A 9 g camera in a drone's nose is held between two side pieces; this is the right one. Take the foot of its support column as datum: a pillar 6 mm across and 25 mm tall between two plates. The camera's side face lies 8.5 mm inboard. Its pivot, an M2 hole tapped 4 mm deep, is 8 mm ahead and 11.5 mm up. With the camera level, two more such holes lie 8.8 mm ahead of the pivot and 4.2 mm below it, and 1.5 mm ahead and 7.3 mm below. The owner sets the aim by hand, anywhere from level to 35° up, and it must stop at both ends and hold against vibration. M2 x 6 screws with 0.5 mm spring washers are used. The next cover starts 6 mm behind the column, and the body's side is 5 mm outboard. It lives in sun and dust, at 5,000 a year.

The cheek has to hold an angle, not a weight. I mould it in ASA, which stands sunlight, with a slide at each end for the column's bore.

A flat plate 2.5 mm thick lies against the camera. Through it and the washer, an M2 x 6 screw still has 3 mm of thread. The pivot hole is 2.3 mm wide, and the other two screws run in arc slots of the same width. Tightening them clamps the setting at three points. The slots are shortened by the screws' own play, so the camera stops at 0° and 35° without a separate stop.

Behind the plate a sleeve the full 25 mm tall goes round the column, and the two body plates trap it. Its bore is 6.3 mm at half height and opens toward both ends, where two core pins draw out. A cross wall joins plate and sleeve, and two level webs stiffen the upper half. A solid gusset of the same plan would be a lump about 5.5 mm thick beside the 2.5 mm plate, and likely to sink; a core 2.8 mm deep, put in through the plate, would enter it by only 0.3 mm and still leave about 4.5 mm. The webs are 1.5 mm thick at the plate, with their undersides 18 and 23.5 mm up, and the space between them is open outboard. The steel draws out that way, so the faces it forms on the webs lean by 0.6°.

The part in build123d (millimetres):

```python
"""Camera cheek right. The column's foot is at (-102, 18, 0); x runs aft, y outboard and z up."""

import math
from build123d import *

ARM_Z = 50
ARM_T = 7
PLATE_T = 3
BAY_H = 25
MIDDLE_Z = ARM_Z + ARM_T
FLOOR_Z = MIDDLE_Z + PLATE_T
DRAFT = 0.6
BODY_HALF = 23
COLUMN_XS = (-102, -59, 47, 108)
COLUMN_Y = 18
SLEEVE_BORE = 6.3
CAMERA_X = -110
CAMERA_Z = 71.5
CAMERA_W = 19
TILT_RANGE = (0, 35)
CAMERA_HOLES = [(0, 0), (-8.8, -4.2), (-1.5, -7.3)]
CHEEK_T = 2.5
TILT_SLOT = 2.3
WALL = 1.8
SLEEVE_HALF = 4.6
INNER_Y = BODY_HALF - WALL


def turned(point, degrees):
    c, s = math.cos(math.radians(degrees)), math.sin(math.radians(degrees))
    return point[0] * c - point[1] * s, point[0] * s + point[1] * c


def lean(depth, degrees=DRAFT):
    """How far a drafted face draws in over that depth."""
    return depth * math.tan(math.radians(degrees))


def outline(points, radius=0):
    """A polygon with rounded corners."""
    anticlockwise = sum(a[0] * b[1] - b[0] * a[1] for a, b in zip(points, [*points[1:], points[0]])) > 0
    with BuildSketch() as shape:
        Polygon(*(points if anticlockwise else points[::-1]), align=None)
        if radius:
            fillet(shape.vertices(), radius)
    return shape.sketch


def side(y):
    """A sketch plane (x, z) at y; it faces -y."""
    return Plane.XZ.offset(-y)


def sleeve_plan(x):
    """The outline of the sleeve round the column at x. It is widest at INNER_Y."""
    half = [(SLEEVE_HALF - 2, COLUMN_Y - SLEEVE_HALF), (SLEEVE_HALF - 0.2, COLUMN_Y - SLEEVE_HALF + 2), (SLEEVE_HALF, INNER_Y), (SLEEVE_HALF - WALL, BODY_HALF)]
    return outline([*((x + out, y) for out, y in half), *((x - out, y) for out, y in half[::-1])])


def column_bore(x):
    """Narrowest at half height, where two core pins meet, with a lead-in at each end."""
    mouth, lead_in = SLEEVE_BORE / 2 + lean(BAY_H / 2), 0.25
    with BuildPart() as bore:
        revolve(Plane.XZ * outline([(0, 0), (mouth + lead_in, 0), (mouth, lead_in), (SLEEVE_BORE / 2, BAY_H / 2), (mouth, BAY_H - lead_in), (mouth + lead_in, BAY_H),
                                    (0, BAY_H)]), Axis.Z)
    return Pos(x, COLUMN_Y) * bore.part


x, inner, outer = COLUMN_XS[0], CAMERA_W / 2, CAMERA_W / 2 + CHEEK_T
pivot, front = Vector(CAMERA_X, CAMERA_Z - FLOOR_Z), COLUMN_XS[0] - SLEEVE_HALF
with BuildPart() as cheek:
    extrude(side(outer) * outline([(front, 0), (front, BAY_H), (-113, BAY_H), (-121, BAY_H - 1.5), (-123.5, 13), (-122, 5), (-114.5, 0)]), CHEEK_T)
    extrude(sleeve_plan(x), BAY_H)
    extrude(outline([(front - 0.3, inner), (front + 2, inner), (front + 2.2, COLUMN_Y), (front, INNER_Y)]), BAY_H)
    root, tip = outer - 0.5, 21
    draw = lean(tip - root)
    for low, high, tip_high in ((18, 19.5, 19.5 - draw), (23.5, BAY_H, BAY_H)):  # two level webs, thinner outboard so that the steel between them draws out
        loft([side(root) * outline([(-111, low), (-105, low), (-105, high), (-111, high)]),
              side(tip) * outline([(-105, low + draw), (-104, low + draw), (-104, tip_high), (-105, tip_high)])], ruled=True)
    add(column_bore(x), mode=Mode.SUBTRACT)
    with BuildSketch(side(outer)):
        with Locations(pivot):
            Circle(TILT_SLOT / 2)
        for hole in CAMERA_HOLES[1:]:  # the slots' ends stop the tilt
            play = math.degrees((TILT_SLOT - 2) / 2 / math.hypot(*hole))
            tilts = (TILT_RANGE[0] + play, sum(TILT_RANGE) / 2, TILT_RANGE[1] - play)
            SlotArc(Edge.make_three_point_arc(*(pivot + Vector(turned(hole, -tilt)) for tilt in tilts)), TILT_SLOT)
    extrude(amount=CHEEK_T, mode=Mode.SUBTRACT)

result = cheek.part
```
